- Turns a piston's stroke into the opening and closing of two gripper jaws, pulling both ways.
- Datum: middle of the tip; Z toward the piston, X along the jaws.
- Jaw slots, mirrored in X: faces lean outward 0.8 mm per millimetre of Z. Measured square to them from the datum, a lip lies from 3.8 to 6.59 mm and the slot behind it from 6.59 to 9.61 mm. The slot is 8 mm wide with R0.5 corners; its mouth is 4.2 mm wide. With the jaws closed the lips end at Z 4.5; with them open, 10 mm of piston stroke later, they begin at Z 2.1.
- It is fitted through a 12 mm wide neck in the housing.
- Gland: 10 mm bore and a rubber seal, axis at Y -1.
- Piston: 10 mm socket with a rubber seal in its wall and its bottom at Z 32.5. An M5 screw reaches 18.6 mm beyond that face.
- Load: 1,030 N along Z, at times all on one side, for millions of cycles.
- Yearly need: 1,000.

A joint between rod and head would sit where the bending is worst, so both are one piece. I turn the rod from 16MnCr5 bar, mill the hooks, harden, then grind rod and hooks.

The hooks are 3 mm thick and 6.8 mm wide on a 3 mm web, with R0.5 at its roots. If one side takes all 1,030 N, the hook is pulled with 1,030 / sin 38.7° = 1,650 N. Over 3 x 5.6 mm of web that is about 98 MPa, before the bending and the notch.

The head is 11.6 mm wide, to pass the 12 mm neck, and its ends taper to find the slots. The rod is 9.97 mm in diameter. It meets the head in a round R1 relief, which lets the grinding wheel run out and eases the stress there. A tapered end protects the seals, and the M5 thread is 20 mm deep.

The model, in FreeCAD:

```python
"""Wedge. Its origin is the middle of its tip; the rod points along Z, on the cylinder's axis."""

import math
import FreeCAD as App
import Part
from FreeCAD import Vector

PITCH = {2.5: 0.45, 3: 0.5, 4: 0.7, 5: 0.8}  # ISO metric coarse
DRILL_POINT = 140
CYLINDER_Y = -1  # axis of the rod and its gland, off the head's middle
JAW_STROKE, PISTON_STROKE = 8, 10
RATIO = JAW_STROKE / PISTON_STROKE
SLOPE = math.atan(RATIO)
WEDGE_LENGTH, WEDGE_WIDTH, WEDGE_HEIGHT = 30, 11.6, 6.5
HOOK_LEAD = 0.5  # the head's ends taper, and find the neck and the jaws' slots
HOOK_WIDTH, WEB_WIDTH = 6.8, 3  # the jaws' slots hold 5.5 or more of each hook, along the slope, over the whole stroke
CORE_FACE, HOOK_INNER, HOOK_OUTER, HOOK_ROOT_R = 3.3, 6.6, 9.6, 0.5
ROD, ROD_PLAY, ROD_LENGTH = 10, 0.03, 26
ROD_RELIEF_D, ROD_RELIEF_R = 9.3, 1  # round-bottomed, since the head bends here at each grip
ROD_TIP_D, ROD_LEAD = 9, 1.5
PISTON_SCREW = 5
ROD_THREAD_DEPTH, ROD_DRILL_DEPTH = 20, 22
SIGNS = (1, -1)


def core(size):
    return size - PITCH[size]


def point_length(d):
    return d / 2 / math.tan(math.radians(DRILL_POINT / 2))


def slant_x(distance, z):
    """Where a slanted face of the wedge lies, z behind the wedge's tip."""
    return distance / math.cos(SLOPE) + RATIO * z


def slant_band(inner, outer, z_from, z_to):
    """Corners (x, z) of the band between two slanted faces."""
    return [(slant_x(d, z), z) for d, z in ((inner, z_from), (outer, z_from), (outer, z_to), (inner, z_to))]


def prism(corners, y_from, y_to):
    """A profile of corners (x, z), extruded along Y."""
    points = [Vector(x, y_from, z) for x, z in corners]
    return Part.Face(Part.makePolygon(points + points[:1])).extrude(Vector(0, y_to - y_from, 0))


def bored(d, depth):
    """A flat-bottomed hole, down from the origin."""
    return Part.makeCylinder(d / 2, depth, Vector(0, 0, -depth))


def drilled(d, depth):
    """A hole that ends in the drill's point."""
    point = point_length(d)
    return bored(d, depth).fuse(Part.makeCone(0, d / 2, point, Vector(0, 0, -depth - point)))


def tapped(size, depth, drill_depth):
    return drilled(core(size), drill_depth).fuse(bored(size, depth)).removeSplitter()


rod_d, end = ROD - ROD_PLAY, WEDGE_HEIGHT + ROD_LENGTH

# One half of the head
half = prism(slant_band(-WEDGE_LENGTH, HOOK_OUTER, 0, WEDGE_HEIGHT), -WEDGE_WIDTH / 2, WEDGE_WIDTH / 2)
half = half.common(Part.makeBox(WEDGE_LENGTH / 2, WEDGE_WIDTH, WEDGE_HEIGHT, Vector(0, -WEDGE_WIDTH / 2, 0)))
for side in SIGNS:
    for width, outer in ((HOOK_WIDTH, WEDGE_LENGTH), (WEB_WIDTH, HOOK_INNER)):
        band = slant_band(CORE_FACE, outer, 0, WEDGE_HEIGHT)
        half = half.cut(prism(band, side * width / 2, side * (width / 2 + WEDGE_WIDTH)))
half = half.removeSplitter()
roots = [
    e for e in half.Edges
    if math.isclose(abs(e.CenterOfMass.y), WEB_WIDTH / 2, abs_tol=1e-5) and 1 < e.CenterOfMass.z < WEDGE_HEIGHT - 1
]
half = half.makeFillet(HOOK_ROOT_R, roots)
for side in SIGNS:
    x, y, r = WEDGE_LENGTH / 2, side * (HOOK_WIDTH / 2 - HOOK_LEAD + WEDGE_WIDTH / 2), WEDGE_WIDTH / 2
    diamond = Part.makePolygon([Vector(x + r, y, 0), Vector(x, y + r, 0), Vector(x - r, y, 0), Vector(x, y - r, 0), Vector(x + r, y, 0)])
    half = half.cut(Part.Face(diamond).extrude(Vector(0, 0, WEDGE_HEIGHT)))
head = half.fuse(half.mirror(Vector(0, 0, 0), Vector(1, 0, 0))).removeSplitter()

# Rod, with a lead-in for the seals, and a grinding relief that blends into the head and ends flush with its side
relief = (ROD_RELIEF_D / 2 + ROD_RELIEF_R, WEDGE_HEIGHT + ROD_RELIEF_R)
relief_end = relief[1] + math.sqrt(ROD_RELIEF_R**2 - (relief[0] - rod_d / 2) ** 2)
foot = Vector(relief[0], CYLINDER_Y, WEDGE_HEIGHT)
shoulder = Vector(rod_d / 2, CYLINDER_Y, relief_end)
arc = Part.Arc(foot, Vector(ROD_RELIEF_D / 2, CYLINDER_Y, relief[1]), shoulder).toShape()
outline = Part.makePolygon([
    shoulder,
    Vector(rod_d / 2, CYLINDER_Y, end - ROD_LEAD),
    Vector(ROD_TIP_D / 2, CYLINDER_Y, end),
    Vector(0, CYLINDER_Y, end),
    Vector(0, CYLINDER_Y, WEDGE_HEIGHT),
    foot,
])
rod = Part.Face(Part.Wire([arc] + outline.Edges)).revolve(Vector(0, CYLINDER_Y, 0), Vector(0, 0, 1), 360)
rod = rod.cut(Part.makeBox(WEDGE_LENGTH, ROD, relief[1], Vector(-WEDGE_LENGTH / 2, -WEDGE_WIDTH / 2 - ROD, 0)))

wedge = head.fuse(rod).removeSplitter()
screw_hole = tapped(PISTON_SCREW, ROD_THREAD_DEPTH, ROD_DRILL_DEPTH)
wedge = wedge.cut(screw_hole.translated(Vector(0, CYLINDER_Y, end)))

result = wedge.removeSplitter()
Part.show(result)
```
